- A landing behind a cabinet's door opening, for the door's seal and its two locks.
- Opening, from its lower front corner: 556 mm wide and 939 mm high. The upper rear corner is cut off from 695 mm up the rear edge to 324 mm along the top.
- The part sits 2.5 mm behind the 2 mm cabinet wall, on a spacer that ends flush with the opening.
- A foam seal, 6.5 mm wide, lies from 3 to 9.5 mm inside the opening's edge and pushes with 180 N in all.
- Lock cams hook behind the rear edge, 81 and 537 mm above the sill, and reach to 2 mm from the opening's edge.
- Hinge screws, M4, pass 16 mm outside the front edge, at 98, 128, 733 and 763 mm above the sill.
- The wall is flat for 30 mm round the opening.
- 200 a year; dusty hall, IP54.

A flat ring follows the opening: 10 mm inward to carry the seal, 26 mm outward for welding and the hinge screws. The 10 mm lap leaves 0.5 mm beside the foam and gives each cam 8 mm to hook behind.

Laser-cut DC01 sheet, 2 mm thick, matches the wall and spot welds to it through the spacer. At 200 a year a cut ring needs no tool, and one piece has no corner joints for dust to pass. Spot welds alone leave the laps between them open: dust and splashes could creep from the door's gap between wall, spacer and frame into the cabinet, which would miss IP54. So after coating, a bead of polyurethane seam sealer runs all round the ring's outer edge, 4.5 mm high, across the edges of frame and spacer to the wall. The hinge holes lie inside this bead, so the hinge screws' nuts are tightened onto the same sealer.

The seal's 180 N is spread over roughly 2.8 m of edge, about 0.06 N/mm. On a 10 mm overhang that is 0.6 N·mm per mm of edge, or 0.6 / (2² / 6) = 0.9 MPa.

The cams load the lap far more. Together they hold about half of the seal's push, 90 N; the hinges hold the rest. If one cam took all 90 N at the lap's free edge, 90 × 10 = 900 N·mm would spread at 45° over 20 mm of edge: 900 / (20 × 2² / 6) = 68 MPa, about half of the 140 MPa at which the softest DC01 yields.

Four Ø4.5 mm holes let the hinge screws clamp wall, spacer and frame together, so the door hangs on three layers. The ring is powder coated with the welded cabinet.

CAD program (OpenSCAD, mm):

```openscad
/* Door frame. Spot welded behind the spacer, as a landing for the seal

x runs to the rear and y up; the opening's lower front corner is at (227, 188). The face at z = 2 lies on the spacer.
After coating, seam sealer closes the laps all round the outer edge, and the hinge holes under their nuts. */

$fn = 96;
eps = 0.01;

SHEET = 2;
DOOR_FRONT = -227;
DOOR_REAR = -783;
DOOR_SILL = 188;
DOOR_HEAD = 1127;
DOOR_KNEE = [-551, 883];
DOOR_LAP = 10;
HINGE_Z = [301, 936];
HINGE_SCREWS = [16, 15];
CLEAR = 4.5;  // M4

HINGE_HOLES = [for (z = HINGE_Z, s = [-1, 1]) [-DOOR_FRONT - HINGE_SCREWS[0], z + s * HINGE_SCREWS[1]]];

module outline(points, radius) {
    offset(r = radius) offset(delta = -radius) polygon(points);
}

// The door's opening in the left side, grown all round.
function door_outline(grow) =
    let (slant = atan2(DOOR_HEAD - DOOR_KNEE[1], DOOR_KNEE[0] - DOOR_REAR))
    [
        [-DOOR_FRONT - grow, DOOR_SILL - grow],
        [-DOOR_REAR + grow, DOOR_SILL - grow],
        [-DOOR_REAR + grow, DOOR_KNEE[1] + grow * tan(45 - slant / 2)],
        [-DOOR_KNEE[0] + grow * tan(slant / 2), DOOR_HEAD + grow],
        [-DOOR_FRONT - grow, DOOR_HEAD + grow]
    ];

module door_ring(outer, inner, t) {
    linear_extrude(t)
        difference() {
            outline(door_outline(outer), 2);
            outline(door_outline(inner), 2);
        }
}

difference() {
    door_ring(26, -DOOR_LAP, SHEET);
    for (p = HINGE_HOLES)
        translate([p[0], p[1], -eps])
            cylinder(d = CLEAR, h = SHEET + 2 * eps);
}
```
